A gimbal's camera head is driven from one side and needs a bearing on the other. This removable part holds that bearing's axle. Take the head's centre as datum, x toward the drive, y to the rear, z up. The bearing has a 6 mm bore, an inner ring 8.9 mm across, and lies on the x axis from x = −22.5 to −17.5; the head's side is level with its outer face. The axle is a steel pin, 6 × 12 mm.

The part joins the yoke at x = −13, on a face from y = 27 to 32.5 and 14 mm high. This has two 1.7 mm holes, 6 mm deep, at y = 30 and z = ±3.5, and a 2.7 mm socket between them. The head swings back to y = 26 in its middle, and less toward its rounded side: to 25 at x = −13, 21 at x = −16 and 18 at x = −18. The whole rolls 48 degrees each way under a ceiling 33 mm above the centre. It carries part of a head well under 0.15 kg. 300 a year, used outdoors.

The head can be fitted only if one side of the yoke comes off, and this is that side. It is printed in PA12 powder: strong enough for a head of this weight, and without tooling.

A 23 mm pod stands on the pitch axis from x = −23 to −31. Its blind 6.3 mm hole takes 7 mm of the axle, which is glued in; the other 5 mm fill the bearing. A collar 8.4 mm across and 0.5 mm high touches only the inner ring, so the pod never rubs on the turning head.

From the pod an arm 14 mm high curves back behind the head's swing to the joint. A 2.4 mm spigot enters the yoke's socket, and two thread-forming screws hold the face. Their heads bear on 2 mm of nylon in seats that are open to the rear, where they can be seen and reached.

At full roll the pod's rounded outer corner rises to 30.2 mm, 2.8 mm short of the ceiling.

CAD program (CadQuery, mm):

```python
"""Yoke arm. The yoke's removable side; it holds the axle of the head's bearing."""

import cadquery as cq

M2_CLEAR = 2.4
SHAFT_D = 6
BEARING_W = 5
POD_D = 23
POD_FROM = 23
POD_TO = 31
YOKE_H = 14
YOKE_Y = 27
ROLL_FACE = 32.5
YOKE_SPLIT, YOKE_SCREWS = -13, [(30, -3.5), (30, 3.5)]
COLLAR_X = POD_FROM - 0.5
AXLE_L = 12
AXLE_FROM = BEARING_W - COLLAR_X - AXLE_L


def yoke_side(side):
    """A pod on the pitch axis, and the arm that runs back from it to the joint of the yoke's two pieces."""
    plan = [(24, 5), (30, 5), (29, 15, 8), (16.5, ROLL_FACE, 3), (-YOKE_SPLIT, ROLL_FACE), (-YOKE_SPLIT, YOKE_Y), (23.5, 13, 5)]
    pod = (
        cq.Workplane("YZ", origin=(side * POD_FROM, 0, 0))
        .circle(POD_D / 2)
        .extrude(side * (POD_TO - POD_FROM))
        .faces(">X" if side > 0 else "<X")
        .edges()
        .fillet(1.2)
    )
    arm = (
        cq.Workplane("XY", origin=(0, 0, -YOKE_H / 2))
        .polyline([(side * c[0], c[1]) for c in plan])
        .close()
        .extrude(YOKE_H)
    )
    for x, y, *radius in plan:
        if radius:
            arm = arm.edges(cq.selectors.NearestToPointSelector((side * x, y, 0))).fillet(radius[0])
    return pod.union(arm)


collar = cq.Workplane("YZ", origin=(-POD_FROM, 0, 0)).circle(4.2).extrude(POD_FROM - COLLAR_X)
axle = cq.Workplane("YZ", origin=(AXLE_FROM, 0, 0)).circle(SHAFT_D / 2 + 0.15).extrude(AXLE_L)
peg = cq.Workplane("YZ", origin=(YOKE_SPLIT, 0, 0)).center(YOKE_SCREWS[0][0], 0).circle(1.2).extrude(2)
screws = cq.Workplane("YZ", origin=(YOKE_SPLIT, 0, 0)).pushPoints(YOKE_SCREWS).circle(M2_CLEAR / 2).extrude(-3)

# seats for the heads, open to the back
seats = (
    cq.Workplane("YZ", origin=(YOKE_SPLIT - 2 - 12, 0, 0))
    .pushPoints(YOKE_SCREWS)
    .circle(2.3)
    .extrude(12)
    .pushPoints(YOKE_SCREWS)
    .box(4.6, 4.6, 12, centered=(False, True, False))
)

result = yoke_side(-1).union(collar).cut(axle).union(peg).cut(screws).cut(seats)
```
